- Goes between a locknut and the inner ring of a drive screw's bearing pair, and turns with them.
- Datum: the ring's end face. The ring is 9.5 mm outside; its shaft is 6 mm.
- Locknut: 10 mm across flats, 4 mm long, with a set screw 2.3 mm from its clamping face.
- A fixed retaining ring surrounds them up to 3.1 mm from the datum. The set screw's 0.9 mm key comes from the side and has to pass behind that ring.
- The locknut's far end must stay short of 5.7 mm, where a coupling begins.
- Axial load up to 1.65 kN; the shaft must stay straight when the nut is tightened.
- 300 a year.

The length is settled by the set screw. With 1.5 mm, its centre comes 3.8 mm from the bearing, 0.7 mm past the retaining ring, and the key just clears. The locknut then ends at 5.5 mm, 0.2 mm short of the coupling.

At 9 mm outside, the spacer stays within the 9.5 mm inner ring and keeps the wider locknut off the bearing's moving parts. The bore is 6.03 mm, a close slide on the shaft. After the 0.3 mm chamfers about 21 mm² of face remain, so 1.65 kN gives 79 MPa, which 303 stainless bears.

Faces that aren't parallel would bend the shaft as the nut is drawn tight. It is therefore turned and reamed, then ground parallel on both sides.

The part in CadQuery (millimetres):

```python
"""Spacer. Between the locknut and the inner rings"""

import cadquery as cq

SPACER_D, SPACER_BORE, SPACER_L, SMALL_EDGE = 9, 6.03, 1.5, 0.3

result = (
    cq.Workplane("XY")
    .circle(SPACER_D / 2)
    .circle(SPACER_BORE / 2)
    .extrude(SPACER_L)
    .edges("%CIRCLE")
    .chamfer(SMALL_EDGE)
)
```
